This link turns on a robot's base and carries its shoulder. Datum: vertical turning axis at foot level; x forward, y left, z up, mm.

- Turning reducer, from below: flange Ø147 seats at z 205, body Ø115, twelve M5 on Ø132.
- Shoulder axis: along y through x 40, z 330. The lower arm's cheeks stand at y ±61.5.
- Shoulder reducer, from the left: body Ø96, output face at y 28, spigot Ø24, eight M8 on Ø46.
- Right side: bearing 50 × 65 × 7, inner face at y −44, with an 8 wide seal outside it.
- Harness, 15 thick, passes from the turning axis to the right bearing; fingers must reach its tie.
- Base's rim: radius 82, top z 195.
- Base's stop ear: at the rear, 12 wide, radius 82 to 97, top z 202. Stop just past ±170°.
- Lower arm's Ø12 stop pin: 50 below the shoulder axis when upright, tip at y −51; swings 65° back, 145° forward.
- Back opening: gasketed cover on four M4, 72 × 37 apart; an M4 earth screw inside.
- Accessories: at y ±83, z 230, two M4 each, 24 apart; they open into the drum, so they take sealing plugs.
- Zero marks: Ø4 gauge pins, one at y 78 under the skirt, one 66 below the shoulder axis on the left.
- Peaks: shoulder 300 N m, turning 200 N m. Coolant. 3,000 a year.

The link is a hollow drum that runs into a cross barrel, so I cast it in A356 with sand cores in a permanent die, T6 treated, and mill the seats. Walls are 5 mm, but the stop track leaves only 3.2 mm outside it and 4 mm under its floor.

The barrel is 120 mm wide, which leaves 1.5 mm to each cheek, and 120 mm across. The shoulder reducer enters a recess and bolts to an 8 mm wall; its screws go in from the right through the bearing's opening, which later serves the harness.

Below, an 8 mm ring seats the turning reducer, with a boss over each thread. At peak tilt a screw sees at most 2 × 300 / (12 × 0.066) = 760 N. Two inner ribs, 14 × 7 and 20 × 11 mm, lead metal from the risers to this ring and to the heavy place at the stop track.

A tooth at the front hangs to z 190, 12 mm below the ear's top. In the barrel's right end a curved track, 10 mm deep, takes the pin and urethane plugs. A 60 × 42 mm hole in the sloping back lets fingers reach the harness tie.

The part in build123d (millimetres):

```python
"""Turret. S is the turning axis, L the shoulder, U the elbow; R, B and T lie farther out."""

import math
from collections import namedtuple
from functools import cache
from build123d import *

SHOULDER_X, SHOULDER_Z = 40, 330
RANGE = {"S": (-170, 170), "L": (-65, 145), "U": (-190, 70), "R": (-190, 190), "B": (-135, 135), "T": (-360, 360)}
X, Y, Z = Vector(1, 0, 0), Vector(0, 1, 0), Vector(0, 0, 1)
SIDES = {"left": Y, "right": -Y}  # the drives are on the left, the cables on the right
WALL = 5
STOCK = 2
PRINT = 25
DRAFT = math.tan(math.radians(1.5))
DRUM_R = 80
SKIRT_Z, LEDGE_Z, NECK_HALF = 196, 246, 58
BARREL_R, BARREL_HALF = 60, 60
TURRET_BACK = ((-90, 262), (0, 345))  # two points of the sloping back
LUG_UNDER, LUG_INSIDE, STOP_LUG_HALF = 190, 83.5, 6  # the lug's tooth hangs outside the base's rim
STOP_LUG = ((70, LUG_UNDER), (97, LUG_UNDER), (97, 203), (88, 218), (70, 226))
HATCH_LEVEL = 35.5
HATCH_FRAME = 7
HATCH_OUTLINE = ((-42, 56), (42, 56), (42, 106), (26, 118), (-26, 118), (-42, 106))  # across the slope and down it
HATCH_OPENING = (60, 42, 86)
HATCH_SCREWS = ((-36, 36), (63, 100))
TURRET_PAD_Z, TURRET_PAD_Y = 230, 83
FLANGE_RING_T, FLANGE_BOSS_H = 8, 9  # the ring that seats the S reducer, two walls thick as cast, and the thread bosses on it
RING_FEED_RIB = (14, 7)  # inside the drum, from the left pad, which carries a riser, down to that ring: width, height
BARREL_FEED_RIB = (20, 11)  # inside the barrel, from the wall under the riser to the heavy place between the stop track's ends: width, height
PAD_L = 40
PAD_W = 20
TURRET_PAD_HOLES = 24
ARM_RIM = 85
HATCH_EARTH = (22, 73)  # the turret's earth screw stands in a corner of the hand hole
HOME_PIN, HOME_DEPTH, HOME_R = 4, 2, {"S": 78, "L": 66, "U": 48.5, "R": 46, "B": 34.5, "T": 25}
Bolts = namedtuple("Bolts", "circle count size")
PRESS = 0.02
CupSet = namedtuple("CupSet", "ring cup boss")  # width of the circular spline, length of the cup beyond it, diameter of the cup's boss
CUP_SETS = {17: CupSet(6.5, 21.4, 28), 25: CupSet(10, 21.8, 40), 32: CupSet(14, 23.8, 52)}  # the stock rings are 60, 85 and 110 across
Reducer = namedtuple("Reducer", "size ratio flange flange_t bolts body depth out_d out_z out_bolts shaft bore tip lid spigot", defaults=(0, 0))
REDUCERS = {
    "S": Reducer(32, 50, 147, 11, Bolts(132, 12, 5), 115, 32.5, 97, 25, Bolts(72, 12, 5), 54, 36, 43),
    "L": Reducer(32, 80, 115, CUP_SETS[32].ring, Bolts(106, 12, 4), 96, 40.5, 80, -43, Bolts(46, 8, 8), 14, 0, 37, 4, 24),
    "U": Reducer(25, 50, 88, CUP_SETS[25].ring, Bolts(80, 12, 4), 72, 32.5, 60, -35, Bolts(42, 8, 6), 14, 0, 33, 4, 24),
    "R": Reducer(17, 50, 84, 7, Bolts(74, 12, 3), 64, 20, 54, 20, Bolts(43, 12, 3), 32, 19, 55.5),
    "B": Reducer(17, 50, 62, CUP_SETS[17].ring, Bolts(57, 12, 2.5), 52, 19.5, CUP_SETS[17].boss, -21.5, Bolts(22, 6, 4), 8, 0, 18.5, 4, 10),
    "T": Reducer(17, 30, 72, 10, Bolts(57, 8, 3), 50, 16, 44, 22, Bolts(31.5, 6, 3), 8, 0, -42),
}
S_GEAR, L_GEAR, U_GEAR, R_GEAR, B_GEAR, T_GEAR = REDUCERS.values()
S_SEAT_Z = 205
OUTPUT_WALL = {"S": 10, "L": 8, "U": 7, "R": 6, "B": 7}  # the wall that each output face is bolted to


def arm_seat(gear):
    """Where the L or U unit seats in the left cheek; its flange ends level with the rim."""
    return ARM_RIM - gear.flange_t


def arm_output(gear):
    return arm_seat(gear) + gear.out_z


SUPPORT_BEARING, SEAL_W = (50, 65, 7), 8  # 6810 bearing and lip seal on the cable side of L and U
SUPPORT_BORE, SUPPORT_OD, SUPPORT_W = SUPPORT_BEARING
SUPPORT_DEPTH = SEAL_W + 1 + SUPPORT_W
Track = namedtuple("Track", "way radius pin length seat plug plugs")  # seat: the y at which the pin's hole begins
TRACKS = {"L": Track(-Y, 50, 12, 35, ARM_RIM, 14, 3), "U": Track(Y, 44.5, 8, 30, arm_seat(U_GEAR), 10, 2)}
TRACK_DEPTH = 10
PLUG_SQUEEZE = 0.4
OVERRUN = 0.5  # degrees from the end of a range to its plug


def facing(at, way, across=None):
    """The plane through a point that looks along way."""
    return Plane(origin=at, z_dir=way, x_dir=across or (Y if abs(Vector(way).X) > 0.5 else X))


def side(y, x=0, z=0):
    """A plane across the arm at y, with the arm's x and z as its own x and y; it looks along -y."""
    return facing((x, y, z), -Y)


def ring(plane, diameter, count, start=0):
    """Evenly spaced points on a circle in the plane."""
    return [plane.from_local_coords(polar(diameter / 2, start + 360 * k / count)) for k in range(count)]


def grid(plane, along, across):
    return [plane.from_local_coords((a, b)) for a in along for b in across]


def both(size):
    return -size, size


def polar(radius, degrees):
    return radius * math.cos(math.radians(degrees)), radius * math.sin(math.radians(degrees))


def corners(x0, x1, y0, y1):
    return [(x0, y0), (x1, y0), (x1, y1), (x0, y1)]


def cornered(plane, points, radius=0):
    """A polygon with rounded corners."""
    with BuildSketch() as outline:
        Polygon(*points, align=None)
        if radius:
            fillet(outline.vertices(), radius)
    return plane * outline.face()


def prism(plane, points, height, radius=0):
    return Solid.extrude(cornered(plane, points, radius), plane.z_dir * height)


def lofted(faces, ruled=False):
    return Solid.make_loft([face.outer_wire() for face in faces], ruled)


def turned(points, plane=Plane.XY):
    """A body of revolution about the plane's normal, from (radius, height) points."""
    return plane * Solid.revolve(cornered(Plane.XZ, points), 360, Axis.Z)


def post(plane, diameter, height, taper=0):
    """A round boss that stands on the plane and narrows by taper a side."""
    return turned([(0, 0), (diameter / 2, 0), (diameter / 2 - taper, height), (0, height)], plane)


def barrel(radius, half, x=0, z=0):
    """A drum across the arm, with draft from its middle."""
    return turned([(0, -half), (radius, -half), (radius + half * DRAFT, 0), (radius, half), (0, half)], side(0, x, z))


def pad(plane, length, width, depth, flare=0.1):
    """A round-ended pad whose top lies in the plane; it widens toward its root."""
    faces = []
    for drop in (0, depth):
        with BuildSketch() as outline:
            SlotOverall(length + 2 * flare * drop, width + 2 * flare * drop)
        faces.append(plane.offset(-drop) * outline.face())
    return lofted(faces)


def creases(part, edges):
    """Those edges at which two faces meet at an angle."""
    def is_sharp(edge):
        normals = [face.normal_at(edge @ 0.5) for face in part.faces() if edge in face.edges()]
        return len(normals) == 2 and normals[0].get_angle(normals[1]) > 10
    return [edge for edge in edges if is_sharp(edge)]


LEAD_IN = 0.5
DRILL_POINT = 140
Cut = namedtuple("Cut", "kind way at size depth cored pitch point", defaults=(0, 0, DRILL_POINT))
PITCH = {2.5: 0.45, 3: 0.5, 4: 0.7, 5: 0.8, 6: 1, 8: 1.25, 10: 1.5}
CLEARANCE = {2.5: 2.9, 3: 3.4, 4: 4.5, 5: 5.5, 6: 6.6, 8: 9, 10: 12}


def point_length(diameter, angle=DRILL_POINT):
    return diameter / 2 / math.tan(math.radians(angle / 2))


def tap_drill(cut):
    """Diameter and depth of the hole under a thread."""
    pitch = cut.pitch or PITCH[cut.size]
    return cut.size - pitch, cut.depth + 3 * pitch


def cutter(cut):
    """What one cut takes away, below the plane z = 0."""
    if cut.kind in ("slot", "track"):
        with BuildSketch() as outline:
            if cut.kind == "slot":
                SlotOverall(max(cut.size), min(cut.size), 90 * (cut.size[1] > cut.size[0]))
            else:
                radius, width, first, arc = cut.size
                SlotArc(Edge.make_circle(radius, start_angle=first, end_angle=first + arc), width)
        return Solid.extrude(outline.face(), -Z * cut.depth)
    if isinstance(cut.size, tuple):
        length, width, radius = cut.size
        return prism(Plane.XY, corners(*both(length / 2), *both(width / 2)), -cut.depth, radius)
    r, depth = cut.size / 2, cut.depth
    mouth = [(r + LEAD_IN, 0), (r, -LEAD_IN)] if cut.kind == "bore" else [(r, 0)]
    if cut.kind == "tap":
        core, deep = tap_drill(cut)
        floor = [(core / 2, -depth), (core / 2, -deep), (0, -deep - point_length(core))]
    else:
        floor = [(0, -depth - point_length(cut.size, cut.point) * (cut.kind in ("drill", "ream")))]
    return turned([(0, 0), *mouth, (r, -depth), *floor])


def machine(cuts):
    """Takes the cuts out of the part that is being built, in their order."""
    for cut in cuts.values():
        tool = cutter(cut)
        with Locations(*(facing(at, cut.way) for at in cut.at)):
            add(tool, clean=False, mode=Mode.SUBTRACT)


def turned_cut(kind, plane, top, floor, size, cored=0):
    """A cut on the plane's own axis, between two levels over it."""
    return Cut(kind, plane.z_dir, [plane.offset(top).origin], size, top - floor, cored)


def tapped_ring(plane, bolts, depth, start=0):
    return Cut("tap", plane.z_dir, ring(plane, bolts.circle, bolts.count, start), bolts.size, depth)


def drilled_ring(plane, bolts, depth, start=0):
    return Cut("drill", plane.z_dir, ring(plane, bolts.circle, bolts.count, start), CLEARANCE[bolts.size], depth + 0.5)


def home_slot(way, at, along, length, depth=HOME_DEPTH):
    return Cut("slot", way, [at], (length, HOME_PIN) if facing(at, way).x_dir == along else (HOME_PIN, length), depth)


def track_ends(axis, behind):
    """Where a plug lies at either end, behind so many others, as angles on the barrel's end."""
    track, (low, high) = TRACKS[axis], RANGE[axis]
    beyond = OVERRUN + 2 * math.degrees(math.asin((track.pin + track.plug) / 4 / track.radius) + behind * math.asin((track.plug + 0.1) / 2 / track.radius))
    return 90 * track.way.Y - high - beyond, 90 * track.way.Y - low + beyond


def track_cut(axis, centre, half):
    track, (first, final) = TRACKS[axis], track_ends(axis, TRACKS[axis].plugs - 1)
    return Cut("track", track.way, [centre + track.way * half], (track.radius, track.plug - PLUG_SQUEEZE, first, final - first), TRACK_DEPTH)


def cast_track(cut):
    """The groove that the die leaves where a track is milled."""
    radius, width, first, arc = cut.size
    floor, mouth = width / 2 - STOCK, width / 2 - STOCK + 0.5
    section = [(radius - floor, STOCK - cut.depth), (radius + floor, STOCK - cut.depth), (radius + mouth, STOCK), (radius - mouth, STOCK)]
    with BuildPart() as groove:
        revolve(cornered(Plane.XZ, section), Axis.Z, arc)
        draft([face for face in groove.faces().filter_by(GeomType.PLANE) if abs(face.normal_at().Z) < 0.1], Plane.XY.offset(STOCK), -3)
    return facing(cut.at[0], cut.way).location * Rot(0, 0, first) * groove.part


DOWN = facing((0, 0, 0), -Z)


def turret_neck(wall, start):
    """The drum, flattened between the lower arm's cheeks and sloped at the back."""
    (x0, z0), (x1, z1) = TURRET_BACK
    drops = [(y, 1.4 * wall + 2 * DRAFT * abs(y)) for y in (-DRUM_R, 0, DRUM_R)]
    with BuildPart() as neck:
        add(post(facing(Z * start, Z, -X), 2 * (DRUM_R - wall), z1 - 2 * wall - start))
        loft([cornered(side(y), [(x0, z0 - drop), (x1 + 9, z1 + 8 - drop), (x0, z1 + 20)]) for y, drop in drops], ruled=True, mode=Mode.SUBTRACT)
        for way in (1, -1):
            flank = ((NECK_HALF - wall, LEDGE_Z + 2 - wall), (110, LEDGE_Z - 6 - wall), (110, 400), (NECK_HALF - wall, 400))
            add(prism(Plane.YZ.offset(-100), [(way * y, z) for y, z in flank], 200, 8 + wall), mode=Mode.SUBTRACT)
    return neck.part


@cache
def turret_skin():
    with BuildPart() as skin:
        add(turret_neck(0, SKIRT_Z - STOCK))
        shoulders = [e for e in skin.edges() if LEDGE_Z - 8 < e.center().Z < TURRET_BACK[1][1] - 1 and abs(e.center().Y) > 1]
        fillet(creases(skin.part, shoulders), 4)
        add(barrel(BARREL_R, BARREL_HALF + STOCK, SHOULDER_X, SHOULDER_Z))
        collar = [e for e in skin.edges().filter_by_position(Axis.Y, *both(BARREL_HALF)) if math.dist(tuple(e @ 0.5)[::2], (SHOULDER_X, SHOULDER_Z)) < BARREL_R + 2]
        fillet(creases(skin.part, collar), 3)
        lug = prism(side(STOP_LUG_HALF), [(x, z - STOCK * (z == LUG_UNDER)) for x, z in STOP_LUG], 2 * STOP_LUG_HALF)
        add(lug.fillet(2.5, [e for e in lug.edges() if e.center().X > DRUM_R and e.center().Z > LUG_UNDER]))
        for way in (Y, -Y):
            add(pad(facing(way * TURRET_PAD_Y + Z * TURRET_PAD_Z, way), PAD_L, PAD_W, 8))
        add(cast_track(track_cut("L", SHOULDER.origin, BARREL_HALF)), mode=Mode.SUBTRACT)
    return skin.part


def barrel_room(axis, gear, wall, half, radius):
    """The hollow of a barrel between the wall for its reducer and the boss for its support bearing; the axis looks toward the reducer."""
    inner_wall, boss_end = arm_output(gear) - wall - STOCK, SUPPORT_DEPTH + 4 - half
    opening, end_wall = SUPPORT_OD / 2 - 2 - STOCK, TRACK_DEPTH + 4 - half
    return turned([(0, inner_wall), (radius - 4, inner_wall), (radius, inner_wall - 4), (radius, end_wall + 3), (radius - 3, end_wall),
                   (SUPPORT_OD / 2 + 7, end_wall), (SUPPORT_OD / 2 + 4, boss_end), (opening, boss_end), (opening, -half - PRINT), (0, -half - PRINT)], axis)


def reducer_recess(axis, gear, half):
    floor = arm_output(gear) + STOCK
    return post(axis.offset(floor), gear.body + 2 - 2 * STOCK, half + PRINT - floor)


def barrel_cuts(axis, gear, wall, half, radius):
    """Both ends of a barrel: the reducer's recess, and the seat of the support bearing and seal, which is bored in line with the hole for the reducer's spigot."""
    out, back, end = arm_output(gear), facing(axis.origin, -axis.z_dir), 2 * radius + 4
    return {
        "drive end": turned_cut("pocket", axis, half + STOCK, half, end, gear.body - 2),
        "reducer recess": turned_cut("pocket", axis, half, out + STOCK, gear.body + 2, gear.body - 2),
        "recess floor": turned_cut("pocket", axis, out + STOCK, out, gear.body + 2),
        "output pilot": turned_cut("bore", axis, out, out - wall - STOCK - 0.5, gear.spigot),
        "output holes": drilled_ring(axis.offset(out), gear.out_bolts, wall + STOCK, 180 / gear.out_bolts.count),
        "cable end": turned_cut("pocket", back, half + STOCK, half, end, SUPPORT_OD - 8),
        "cable opening": turned_cut("pocket", back, half, half - SUPPORT_DEPTH - 5, SUPPORT_OD - 4, SUPPORT_OD - 8),
        "bearing seat": turned_cut("bore", back, half, half - SUPPORT_DEPTH, SUPPORT_OD - PRESS, SUPPORT_OD - 4),
        "output screw seats": Cut("spot", back.z_dir, ring(axis.offset(out - wall - STOCK), *gear.out_bolts[:2], 180 / gear.out_bolts.count),
                                  1.5 * gear.out_bolts.size + 2, STOCK),
    }


SHOULDER = facing((SHOULDER_X, 0, SHOULDER_Z), Y)
BACK_SLOPE = Vector(TURRET_BACK[1]) - Vector(TURRET_BACK[0])
HATCH = facing(SHOULDER.origin, Vector(-BACK_SLOPE.Y, 0, BACK_SLOPE.X).normalized()).offset(HATCH_LEVEL)
TURRET_EARTH = HATCH.from_local_coords((*HATCH_EARTH, -HATCH_FRAME - 1))


@cache
def turret_cores():
    skirt_r, bore_r, ring_top = S_GEAR.flange / 2 + 1 - STOCK, S_GEAR.body / 2 - STOCK, S_SEAT_Z + FLANGE_RING_T
    with BuildPart() as room:
        add(turret_neck(WALL, ring_top))
        with PolarLocations(0, S_GEAR.bolts.count):  # a boss over each flange thread ties the ring to the wall
            add(pad(facing((S_GEAR.bolts.circle / 2 + 5, 0, ring_top + FLANGE_BOSS_H), Z), 20, 10, FLANGE_BOSS_H + 1), mode=Mode.SUBTRACT)
        feed_w, feed_h = RING_FEED_RIB
        add(prism(Plane.XY.offset(S_SEAT_Z), corners(*both(feed_w / 2), DRUM_R - WALL - feed_h, DRUM_R), TURRET_PAD_Z - S_SEAT_Z, 3), mode=Mode.SUBTRACT)
        for way, level, radius in ((Y, arm_output(L_GEAR) - OUTPUT_WALL["L"] - STOCK, BARREL_R - 4), (-Y, BARREL_HALF - SUPPORT_DEPTH - 4, SUPPORT_OD / 2 + 8),
                                   (-Y, BARREL_HALF - TRACK_DEPTH - 4, BARREL_R + 1)):
            add(post(facing(SHOULDER.origin, way).offset(level), 2 * radius, 40), mode=Mode.SUBTRACT)
        add(post(facing(SHOULDER.origin + Vector(0, NECK_HALF - 2 * WALL, -HOME_R["L"]), Y), 12, 2 * WALL), mode=Mode.SUBTRACT)
        width, length, middle = HATCH_OPENING
        frame = prism(HATCH, corners(*both(NECK_HALF), middle - length, middle + length), -HATCH_FRAME)
        add(frame - prism(HATCH, corners(*both(width / 2 - STOCK), middle - length / 2 + STOCK, middle + length / 2 - STOCK), -HATCH_FRAME, 8), mode=Mode.SUBTRACT)
        add([post(facing(at, -HATCH.z_dir), 10, 12) for at in grid(HATCH, *HATCH_SCREWS)], mode=Mode.SUBTRACT)
        add(barrel_room(SHOULDER, L_GEAR, OUTPUT_WALL["L"], BARREL_HALF, BARREL_R - WALL))
        (rib_w, rib_h), drive_wall = BARREL_FEED_RIB, side(arm_output(L_GEAR), SHOULDER_X, SHOULDER_Z)
        toward_abutment = Plane(drive_wall.location * Rot(0, 0, sum(track_ends("L", 0)) / 2 + 180))
        add(prism(toward_abutment, corners(BARREL_R - WALL - rib_h, BARREL_R, *both(rib_w / 2)), arm_output(L_GEAR) + BARREL_HALF, 4), mode=Mode.SUBTRACT)
        add(pad(facing(TURRET_EARTH + Y * 8, HATCH.z_dir).offset(STOCK), 28, 12, 10, 0), mode=Mode.SUBTRACT)
        add(turned([(0, SKIRT_Z - PRINT), (skirt_r, SKIRT_Z - PRINT), (skirt_r, S_SEAT_Z - STOCK), (bore_r, S_SEAT_Z - STOCK), (bore_r, ring_top + 1), (0, ring_top + 1)]))
    return [room.part, reducer_recess(SHOULDER, L_GEAR, BARREL_HALF)]


TURRET_CUTS = {
    "stop tooth": Cut("face", -Z, [(LUG_INSIDE, 0, LUG_UNDER - STOCK)], (36, 20, 0), STOCK),
    "skirt": turned_cut("pocket", DOWN, -LUG_UNDER, -SKIRT_Z, 2 * LUG_INSIDE, S_GEAR.flange),
    "flange seat": turned_cut("pocket", DOWN, -SKIRT_Z, -S_SEAT_Z, S_GEAR.flange + 2, S_GEAR.body - 2 * STOCK),
    "reducer bore": turned_cut("bore", DOWN, -S_SEAT_Z, -S_SEAT_Z - FLANGE_RING_T - 1, S_GEAR.body, S_GEAR.body - 2 * STOCK),
    "flange threads": tapped_ring(DOWN.offset(-S_SEAT_Z), S_GEAR.bolts, 10.5),
    **barrel_cuts(SHOULDER, L_GEAR, OUTPUT_WALL["L"], BARREL_HALF, BARREL_R),
    "stop track": track_cut("L", SHOULDER.origin, BARREL_HALF),
    "S home slot": home_slot(-Z, (0, HOME_R["S"], SKIRT_Z), Y, 14),
    "L home hole": Cut("ream", Y, [SHOULDER.origin + Vector(0, NECK_HALF, -HOME_R["L"])], HOME_PIN, WALL),
    "hatch seat": Cut("pocket", HATCH.z_dir, [HATCH.from_local_coords((0, HATCH_OUTLINE[0][1] + 40, 3))], (88, 84, 10), 3),
    "hand hole": Cut("pocket", HATCH.z_dir, [HATCH.from_local_coords((0, HATCH_OPENING[2]))], (*HATCH_OPENING[:2], 10), HATCH_FRAME + 1),
    "hatch threads": Cut("tap", HATCH.z_dir, grid(HATCH, *HATCH_SCREWS), 4, 7),
    "earth thread": Cut("tap", HATCH.z_dir, [TURRET_EARTH], 4, 9.5),
    **{f"{name} pad threads": Cut("tap", way, grid(facing(way * TURRET_PAD_Y + Z * TURRET_PAD_Z, way), both(TURRET_PAD_HOLES / 2), (0,)), 4, 11)
       for name, way in SIDES.items()},
}
blank = turret_skin()
cuts = TURRET_CUTS
cores = turret_cores()

with BuildPart() as piece:
    add(blank)
    for core in cores:
        add(core, mode=Mode.SUBTRACT)
    machine(cuts)

result = piece.part
```
